In a pair of pruning shears, a blade cuts past this blunt jaw, which cradles a live stem of up to 18 mm. Datum: the pivot; X to the tip, Y up, in mm with the tool shut. The blade's face is Z = 0 and the handle's wall Z = -3.4.

- Pivot: a 7.95 shank.
- Blade edge when shut: radius 55 about (25, 33.3), from -120° to -44°.
- Handle: bears on the tang at (-51.5, 20.0), on a face rising 13° toward the pivot, with 635 N; 4.6 rivet at (-26.6, 13.3).
- Spring: 14 outside, 11.8 inside. It ends on this part at (-25, 7.5), its axis leaning 4.5°, and is 13 long shut and 30 open. It must not jump out. The blade's tongue, 7.6 wide, fills 15.3 of it from the other end.
- The jaws open 40° and can be squeezed 1.5° past shut. Below the spring's lower end, the blade's handle has a web at about Y -18, whose front end stops this part's back, near (4, -21), at full opening.
- Stem load: 1,320 N at X 25, 550 N at X 60.
- Sap and rain. Make 100,000 yearly.

Since the hook holds the stem and doesn't slice, toughness counts for more than hardness: C45 at 50 HRC. It is blanked from 3.5 mm strip, hardened, and ground to 3.4 mm with an 8 mm bore. It is then blackened, which holds off rust from sap and rain only while it is kept oiled.

The shearing edge is a concave arc of 47 mm radius, which rises ahead of X 31 and so helps to keep the stem from sliding forward. Toward the pivot it runs into a throat of 13 mm radius. The stem lies on a 1.5 mm square land, with a 60° bevel behind it. The jaw's inner face is relieved along its back, which leaves a strip about 3 mm wide at mid-jaw to rub on the blade.

At X 27 the hook is about 8.5 mm deep. There 550 N at X 60 gives some 440 MPa in plain bending, before the bevels and the curve add to it.

The tang ends in a flat pad on the handle, about 6 mm long. From the spring's seat a curved arm runs some 24 mm down through the coil. It overlaps the blade's tongue even with the jaws open, so the spring stays captive, and it ends short of the web.

The model, in CadQuery:

```python
"""Hook."""

import cadquery as cq
from math import atan2, cos, degrees, hypot, radians, sin

JAW = 3.4
HUB_R = 12
BORE = 8
SQUEEZE = 1.5
SPRING_FOOT, SPRING_LEAN = (-26, -5.5), 4.5
SPRING_FITTED = 13
SEAT_BACK, SEAT_FRONT, TANG_R = 9, 7.5, 1.2
TONGUE_W = 7.6  # the blade's tongue runs through the spring and lands on the upper rivet's shoulder as the closing stop
ARM_END, ARM_RADII, ARM_CLEAR = -17.2, (22.4, 36), 2  # the hook's arm guides the spring, and stays ARM_CLEAR degrees short of the lower web
TANG_END, PAD_LENGTH = -52, 7  # the end of each tang bears on its handle's web
UPPER_RIVET = (-26.6, 13.3)
RIVET_D = 4.6  # the shank swells and fills its holes as it is set
RUN_OUT = 5  # degrees by which a bevel runs on past the tip
HOOK_BACK = [(-14.5, 3.9), (-12.2, 0.4), (-8.5, -9.5), (-3.7, -15.4), (1, -19.3), (10, -23), (24, -25), (38.5, -23.3), (50, -19),
             (58.5, -13.7), (64.6, -8.2)]
RELIEF_CENTRE, RELIEF_R, RELIEF_ARC, RELIEF_DEPTH, RELIEF_ANGLE = (24, 75), 102, (-108, -60), 1, 8
HOOK_CENTRE, HOOK_R, HOOK_ARC = (31, 30.4), 47, (-100, -47)  # shearing edge
HOOK_LAND, HOOK_ANGLE = 1.5, 60  # the stem lies on a square land, and a bevel falls away behind it
THROAT_R, THROAT_ARC, HOOK_HUB_ARC = 13, (-208, HOOK_ARC[0]), 75  # the bevel follows the throat round and fades out at the hub
HOOK_HUMP, HOOK_TANG_FOOT = (-37, 22), (-54, 14)  # inside the channel
SHEET = 2
PAINT = 0.06
LOWER_BACK = [(-123, -30), (-121, -29.5), (-118.5, -28.1), (-115, -26.3), (-108, -23.5), (-99.5, -20.6), (-88, -17.7), (-76.5, -16),
              (-66.5, -15.6), (-56.5, -16.3), (-45, -18.6), (-36, -21), (-31, -21.7), (-26, -21.3), (-20, -20.5), (-12, -19.5), (14, -16)]
UPPER_BACK = [(-130.7, 7.8), (-124, 10.7), (-117, 13.1), (-108, 15), (-93.5, 16.7), (-79.5, 17.9), (-65, 19.5), (-56.5, 21),
              (-47.5, 23.2), (-42, 25.2), (-37.5, 26.2), (-33, 25.4), (-27, 23.9), (-20, 22), (-10, 19.2), (14, 12.5)]


def polar(radius, angle, centre=(0, 0)):
    return centre[0] + radius * cos(radians(angle)), centre[1] + radius * sin(radians(angle))


def by_spring(across, along):
    """A point measured from the middle of the spring's lower seat."""
    return polar(along, 90 - SPRING_LEAN, polar(across, -SPRING_LEAN, SPRING_FOOT))


THROAT_CENTRE = polar(HOOK_R - THROAT_R, HOOK_ARC[0], HOOK_CENTRE)


def crossing(curve, x):
    """Where an upright line at x meets the curve, and the curve's direction there."""
    low, high = 0.0, 1.0
    for _ in range(40):
        middle = (low + high) / 2
        if curve.positionAt(middle).x < x:
            low = middle
        else:
            high = middle
    return curve.positionAt(middle), curve.tangentAt(middle)


def web_pad(back, side, x, turn=0):
    """The rear and front end of a pad that lies on the paint inside a handle's web at x, once its lever has shut by turn."""
    spot, way = crossing(cq.Edge.makeSpline([cq.Vector(*point) for point in back]), x)
    middle = spot + cq.Vector(-way.y, way.x) * (side * (SHEET + PAINT))
    ends = [middle + way * (end * PAD_LENGTH / 2) for end in (-1, 1)]
    return [polar(hypot(p.x, p.y), degrees(atan2(p.y, p.x)) - turn) for p in ends]


def bevel(centre, radius, arc, z, angle, inward=1, run_out=RUN_OUT):
    """What is ground off along an arc. It rises from z at the angle, toward the centre or (inward = -1) away from it."""
    run, rise = polar(15, angle)
    outside = radius + inward * run / 10
    plane = cq.Plane(cq.Vector(*centre), cq.Vector(*polar(1, arc[0])), cq.Vector(*polar(1, arc[0] - 90)))
    return (
        cq.Workplane(plane)
        .polyline([(outside, z - rise / 10), (radius - inward * run, z + rise), (outside, z + rise)])
        .close()
        .revolve(arc[1] - arc[0] + run_out, (0, 0, 0), (0, 1, 0))
    )


def hook_blank():
    seat = [by_spring(x, SPRING_FITTED) for x in (-SEAT_BACK, -TONGUE_W / 2, TONGUE_W / 2, SEAT_FRONT)]
    pad, end = web_pad(UPPER_BACK, -1, TANG_END), web_pad(LOWER_BACK, 1, ARM_END, SQUEEZE + ARM_CLEAR)
    corners = [HOOK_HUMP, *pad, HOOK_TANG_FOOT, *seat[:3], *end]

    def at_corner(edge):
        spot = edge.Center()
        return any(hypot(spot.x - x, spot.y - y) < 0.01 for x, y in corners)

    return (
        cq.Workplane("XY")
        .moveTo(*seat[3])
        .spline(HOOK_BACK, includeCurrent=True)
        .tangentArcPoint(polar(HOOK_R, HOOK_ARC[1], HOOK_CENTRE), relative=False)
        .threePointArc(polar(HOOK_R, sum(HOOK_ARC) / 2, HOOK_CENTRE), polar(HOOK_R, HOOK_ARC[0], HOOK_CENTRE))
        .threePointArc(polar(THROAT_R, (THROAT_ARC[1] - 180) / 2, THROAT_CENTRE), polar(THROAT_R, -180, THROAT_CENTRE))
        .lineTo(HUB_R, 0)
        .threePointArc(polar(HUB_R, HOOK_HUB_ARC / 2), polar(HUB_R, HOOK_HUB_ARC))
        .polyline([HOOK_HUMP, *pad[::-1], HOOK_TANG_FOOT, *seat[:2]], includeCurrent=True)
        .radiusArc(end[0], -ARM_RADII[1])
        .lineTo(*end[1])
        .radiusArc(seat[2], ARM_RADII[0])
        .close()
        .extrude(-JAW)
        .edges("|Z")
        .filter(at_corner)
        .fillet(TANG_R)
    )


hook = (
    hook_blank()
    .cut(bevel(HOOK_CENTRE, HOOK_R, HOOK_ARC, -HOOK_LAND, -HOOK_ANGLE, -1))
    .cut(bevel(THROAT_CENTRE, THROAT_R, THROAT_ARC, -HOOK_LAND, -HOOK_ANGLE, -1, 0))
    .cut(bevel(RELIEF_CENTRE, RELIEF_R, RELIEF_ARC, -RELIEF_DEPTH, RELIEF_ANGLE))
    .pushPoints([(0, 0)])
    .hole(BORE)
    .pushPoints([UPPER_RIVET])
    .hole(RIVET_D)
)

result = hook
```
